- Covers the edge of the deck and the beam under it at one end of a large vehicle, and takes the knocks there. It carries no other load.
- Datum: middle of the end face, at the deck beam's underside; x outward, y across, z up.
- The body's outside is at x = 0 and y = ±1,575, with both corners cut 150 mm at 45 degrees.
- Behind it, the deck plate (z = 75 to 100) ends 5 mm inside that outline. So do the beams under it (z = 0 to 75), which stop short of the cut corners. The band is welded to the beam across the end. The plate's corners are rounded to 8 mm.
- Along each side it meets another band at x = -200, with a gap of 1.5 mm shared by both.
- Each cut corner carries a signal lamp in its middle at z = 48, on a 20 mm threaded neck.
- 40 a year, with no press tools. Joints at the corners should not show.

One strip wraps the whole end, so there is no corner joint to weld and grind. It is 5 mm mild steel, which fills the space up to the outline, and 100 mm high to cover beam and deck edge together.

The blank is cut by laser and bent on the press brake at four places, 45 degrees each. Every bend line is only 100 mm long, so ordinary tools do it. The inside radius is 6 mm, less than the 8 mm on the deck plate's corners, so the band can lie against the plate.

Each end returns about 49 mm along the side and stops 0.75 mm short of the seam, which is its half of the gap.

The lamp holes are 20.5 mm, cut in the flat blank with the outline. They sit in the middle of the corner faces, well away from the bends.

CAD program (FreeCAD, mm):

```python
"""End band."""

import math
import FreeCAD as App
import Part
from FreeCAD import Vector

LENGTH, WIDTH, HEIGHT = 4000, 3150, 600
CORNER = 150  # cut at 45 degrees
SEAM_X = 1800  # from the vehicle's middle to the seam with the next band
BAND_SEAM = 1.5
BAND_H, BAND_T, BAND_R = 100, 5, 6
BAND_Z = HEIGHT - BAND_H
CORNER_LAMP_Z = 548
LAMP_NECK = 20


def flipped(points):
    """The same points, mirrored to the other side of the vehicle."""
    return [(x, -y) for x, y in points]


def folded(points, t, r):
    """The section of a bent sheet: points run along its middle and turn left, r is the inside radius."""
    path = [Vector(x, y, 0) for x, y in points]
    ways = [(b - a).normalize() for a, b in zip(path, path[1:])]
    lefts = [Vector(-way.y, way.x, 0) for way in ways]
    middle_r = r + t / 2
    edges = []
    ends = []
    for side in (1, -1):
        off = side * t / 2
        at = path[0] + lefts[0] * off
        ends.append(at)
        for i, corner in enumerate(path[1:-1]):
            a, b = ways[i], ways[i + 1]
            back = middle_r * math.tan(a.getAngle(b) / 2)
            centre = corner - a * back + lefts[i] * middle_r
            bend_start = corner - a * back + lefts[i] * off
            bend_middle = centre - (lefts[i] + lefts[i + 1]).normalize() * (middle_r - off)
            bend_end = corner + b * back + lefts[i + 1] * off
            edges.append(Part.LineSegment(at, bend_start).toShape())
            edges.append(Part.Arc(bend_start, bend_middle, bend_end).toShape())
            at = bend_end
        end = path[-1] + lefts[-1] * off
        edges.append(Part.LineSegment(at, end).toShape())
        ends.append(end)
    edges.append(Part.LineSegment(ends[0], ends[2]).toShape())
    edges.append(Part.LineSegment(ends[1], ends[3]).toShape())
    return Part.Face(Part.Wire(Part.sortEdges(edges)[0]))


def corner_path(inset, start):
    """Round one end of the body, inset from its outside; x counts from the end face."""
    slip = inset * math.tan(math.radians(22.5))
    half = [(start - LENGTH / 2, WIDTH / 2 - inset), (-CORNER - slip, WIDTH / 2 - inset), (-inset, WIDTH / 2 - CORNER - slip)]
    return flipped(half) + half[::-1]


band = folded(corner_path(BAND_T / 2, SEAM_X + BAND_SEAM / 2), BAND_T, BAND_R).extrude(Vector(0, 0, BAND_H))
for side in (-1, 1):
    out = Vector(1, side, 0).normalize()
    lamp = Vector(-CORNER / 2, side * (WIDTH - CORNER) / 2, CORNER_LAMP_Z - BAND_Z)
    band = band.cut(Part.makeCylinder((LAMP_NECK + 0.5) / 2, 3 * BAND_T, lamp + out * BAND_T, out * -1))

result = band
Part.show(result)
```
